Two large pivot pins in a robot's turret must not turn in their steel seats, or the seats would wear instead of the renewable bushes. This part blocks the pin's head.

- Head: 64 mm diameter, 8 mm thick, with one flat 26 mm from the axis.
- Seat: the head lies on the end face of a steel boss, 90 mm in diameter, that can be welded on.
- Leave about 0.5 mm at the flat, so the pin still slides in and out.
- Turning moment: up to 500 N m, from 200 kN on the pin, a friction of 0.1 and a radius of 25 mm.
- Nothing may stand out further than the head.
- Grit and water.
- 200 a year.

A bar welded beside the flat is the simplest stop, and the pin then needs no cross hole. The block is 30 mm long, 10 mm wide and 8 mm thick, level with the head. It starts 26.5 mm from the axis and its far corners lie 39.5 mm out, so a weld fits along its back and both ends on the 90 mm boss. The side at the flat stays free of weld, which would foul the head.

The flat is 37 mm long and turns against the block near one end, about 13 mm from the middle. So 500 N m becomes 38 kN. Only the weld holds the block against it: 30 mm along the back and 8 mm at each end, with a throat of 3 mm, make 138 mm². That is 275 N/mm² on average, and because the push is off the middle, the peak is higher still. A weld on S235 may carry about 208 N/mm², so it can't take the full moment. But the same 200 kN also grips the pin in its steel seats, so the stop should see far less. That is to be tested.

As drawn, the block still misses the 500 N m. To take them it must become a half moon that fills the boss beyond the flat, with its round back bevelled and welded flush. The head's corner then meets it 18 mm from the middle, with 28 kN. About 70 mm of weld with a throat of 6 mm make 420 mm². That is 67 N/mm² on average and, with the twist of the off-middle push, about 170 N/mm² at the worse end, which is below 208.

The laser cuts it from 8 mm plate with 2 mm corner radii.

CAD program (CadQuery, mm):

```python
"""Pin stop. It stands on the boss at z = 0. Its face toward the pin's flat is at x = 0, and the pin's axis at x = 26.5."""

import cadquery as cq

PIN_HEAD = 8
PIN_STOP = (10, 30)

result = (
    cq.Workplane("XY")
    .center(-PIN_STOP[0] / 2, 0)
    .rect(*PIN_STOP)
    .extrude(PIN_HEAD)
    .edges("|Z")
    .fillet(2)
)
```
